This shaft carries a saw and a bevel cutter, overhung, and is driven by a bronze worm wheel at 400 N m, or 550 N m when the saw is pinched. From the wheel's middle, the wheel (42 mm bore, 44 mm long) and a 4 mm spacer fill -26 to 22 mm; taper roller bearings of 40 mm bore lie from -45 to -26 and from 35 to 54; a 40 mm lip seal runs at 68 to 76; cutters of 32 mm bore with an 8 mm keyway stack from 90 to 131 mm, clamped by an M24 × 2 nut whose thread starts 17 mm inside its face and is 16 mm long. The saw pushes sideways with 5 kN at 110 mm; 200 a year.

Torque and overhang ask for a tough steel, so the spindle is turned from 42CrMo4 bar, bought quenched and tempered, and its key seats are milled.

A 50 mm collar from 22 to 35 mm separates the wheel from the front bearing, and both bear against it. The wheel's seat is 41.98 mm, the bearing seats 40.03 mm.

The wheel gets two 12 × 8 × 40 mm keys, opposite each other. At 400 N m each presses the bronze with about 113 MPa; one alone would reach 227 MPa, too much for cast bronze.

At the front bearing the saw's 5 kN gives 330 N m, or 52 MPa on 40 mm. In torsion the weakest place is the 32 mm arbor, where the 5 mm deep key seat leaves a 27 mm core: 550 N m gives 142 MPa.

The arbor key cannot drive the saw alone. It stands 2 mm out of the arbor and the saw is 5 mm thick, so 400 N m would press it with 2500 MPa. So the clamp carries the saw: the nut is tightened to 500 N m, by torque wrench, at every change of cutters. At a friction of 0.15 this gives about 89 kN, and the saw's two faces, gripped at a mean radius of 21 mm, then hold about 560 N m. Tension and twist together put about 320 MPa into the 21 mm undercut, half the 650 MPa at which the quenched and tempered bar yields.

The M24 × 2 thread runs from 133 to 165 mm behind a 21 mm undercut. The undercut ends inside the nut's plain mouth, so the nut clamps the cutters before it runs out of thread.

The model, in build123d:

```python
"""Spindle."""

import math
from dataclasses import dataclass
from build123d import *

PX = (1, 0, 0)
PY = (0, 1, 0)
PZ = (0, 0, 1)
CONE = 0.03
LEAD_IN = 0.5


@dataclass
class Turned:
    """A turned outline. outer, inner: (diameter, up to z) from z = start; grooves outside and recesses inside: (diameter, from z, to z)."""
    outer: list
    inner: list = ()
    grooves: list = ()
    start: float = 0
    edge: float = LEAD_IN
    recesses: list = ()

    @property
    def end(self):
        return self.outer[-1][1]

    @property
    def widest(self):
        return max(d for d, _ in self.outer)

    def corners(self):
        """(r, z) round the half section, every outside corner chamfered."""
        def stairs(steps):
            lows = [self.start, *(z for _, z in steps)]
            return [(d / 2, z) for (d, high), low in zip(steps, lows) for z in (low, high)]
        sharp = stairs(self.outer) + stairs(self.inner or [(0, self.end)])[::-1]
        points = []
        for k, here in enumerate(sharp):
            a, p, b = Vector(sharp[k - 1]), Vector(here), Vector(sharp[(k + 1) % len(sharp)])
            short = min((a - p).length, (b - p).length)
            size = short if short < 1 else min(self.edge, short / 2.5)
            if here[0] > 0 and size > 0.1 and (p - a).cross(b - p).Z > 0:
                points += [p + (a - p).normalized() * size, p + (b - p).normalized() * size]
            else:
                points.append(p)
        return list(dict.fromkeys((round(p.X, 4), round(p.Y, 4)) for p in points))

    def sketch(self):
        with BuildSketch(Plane.XZ) as half:
            Polygon(*self.corners(), align=None)
            for cuts, side in ((self.grooves, Align.MIN), (self.recesses, Align.MAX)):
                for d, low, high in cuts:
                    with Locations((d / 2, low)):
                        Rectangle(self.widest / 2, high - low, align=(side, Align.MIN), mode=Mode.SUBTRACT)
        return half.sketch


PIPE_D = 660
PIPE_Z = 800
WHEEL_D, AXLE_DROP = 76, 22
STATIONS = (100, 164, 254)  # axle places each side of the middle, for small, middle and large pipe
AXLE_Y = STATIONS[1]
PIPE_DROP = AXLE_DROP + math.sqrt(((PIPE_D + WHEEL_D) / 2) ** 2 - AXLE_Y ** 2)
FRAME_Z = PIPE_Z + PIPE_DROP
ARBOR_D, ARBOR_Z, SAW, BEVEL = 32, 90, (160, 5, 40), (156, 18, 20, 30)  # diameter, width, teeth, bevel
NUT_Z = ARBOR_Z + 2 * BEVEL[1] + SAW[1]
ARBOR_THREAD = 24
# Of 42CrMo4 bar, quenched and tempered. The nut's clamp drives the saw: 500 N m on the nut at every change of cutters
SPINDLE = Turned([(40 + CONE, -25.5), (42 - 0.02, 22), (50, 35), (40 + CONE, 56), (40 - 0.02, ARBOR_Z), (ARBOR_D - 0.02, NUT_Z - 2), (ARBOR_THREAD, NUT_Z + 34)],
                 grooves=[(21, NUT_Z - 2, NUT_Z + 2)], start=-45)
WHEEL_KEY, ARBOR_KEY, ARBOR_KEY_FIT = (12, 8, 40, 0), (8, 7, 36, ARBOR_Z + 19.5), (5, 0.8)  # ISO 240: 27 over the arbor's seat, 34.8 over the cutter's keyway


def seat(origin, z_dir=PZ, x_dir=None):
    """A place: z along z_dir; x along x_dir, or else along X, or along Y where z_dir is along X."""
    return Location(Plane(origin, x_dir or (PY if z_dir[0] else PX), z_dir))


def key_fit(key):
    """The depth of a key's seat and the play over it, to DIN 6885 but on the arbor."""
    return ARBOR_KEY_FIT if key == ARBOR_KEY else ({4: 2.5, 6: 3.5, 7: 4, 8: 5}[key[1]], 0.2)


def key_seat(key, shaft_d, angle=0):
    """The place of a key on a shaft along z: on the floor of its seat, lying along its own x."""
    return Rot(0, 0, angle) * seat((shaft_d / 2 - key_fit(key)[0], 0, key[3]), PX, PZ)


def cut_key_seat(key, shaft_d, angle=0):
    with BuildSketch(Plane(key_seat(key, shaft_d, angle))) as slot:
        SlotOverall(key[2], key[0])
    extrude(slot.sketch, key[1], mode=Mode.SUBTRACT)


FRAME = Pos(0, 0, FRAME_Z) * Rot(0, 0, 90)
side = lambda x: FRAME * seat((x, 0, 0), PX)

with BuildPart() as spindle:
    revolve(SPINDLE.sketch(), Axis.Z)
    for angle in (0, 180):
        cut_key_seat(WHEEL_KEY, 42, angle)
    cut_key_seat(ARBOR_KEY, ARBOR_D)

result = spindle.part
```
